Something has to hold the outer ring of a motor's rear bearing against its seat, so that the rotor can't shift lengthwise. Measure from the bearing's front face, plus toward the rotor.

- The bearing is 35 x 80 x 21 mm. Its inner ring, 49.5 mm across, turns and must not be touched.
- A 43 mm shaft passes through.
- The hub round the bearing is 110 mm across, and its face lies at -0.2 mm.
- Four M5 x 40 screws come through the hub from behind, on a 98 mm circle. Their tips reach +6.5 mm. Nobody can get a tool to the rotor side.
- The nearest part on the shaft, a nut, is at +45 mm.
- When the motor hangs shaft down, the 20 kg rotor pulls on the ring.
- One per motor, 200 a year.

Since no tool reaches the rotor side, the threads have to be in this part. I make it a C45 steel ring, turned from bar, drilled and tapped in a jig, and zinc plated.

It is 7 mm thick, so each M5 screw engages over 6.5 mm and its tip stays inside. The load is small, about 200 N over four screws. The outside matches the 110 mm hub.

The face touches only the outer ring, from 70 mm across out to the ring's chamfer. Inside 70 mm it is cut back by 1 mm, which keeps it off the turning inner ring. The 46 mm bore leaves 1.5 mm round the shaft.

The bearing stands 0.2 mm proud of the hub, so the screws pull the ring onto the bearing before it can bottom on the aluminium.

The part in CadQuery (millimetres):

```python
"""Bearing retainer. z = 0 bears on the outer ring."""

import cadquery as cq

LEAD = 0.5  # lead-in chamfer
SHIELD_HUB_D = 110
REAR_LIP_D = 70
RETAINER_T = 7
RETAINER_BORE = 46
RETAINER_RELIEF = 1
RETAINER_CIRCLE = 98

retainer = (
    cq.Workplane("XY")
    .circle(SHIELD_HUB_D / 2)
    .extrude(RETAINER_T)
    .edges("%CIRCLE")
    .chamfer(LEAD)
    .faces("<Z")
    .workplane(origin=(0, 0, 0))
    .cboreHole(RETAINER_BORE, REAR_LIP_D, RETAINER_RELIEF)
    .polarArray(RETAINER_CIRCLE / 2, 45, 360, 4)
    .hole(5)  # M5
)

result = retainer
```
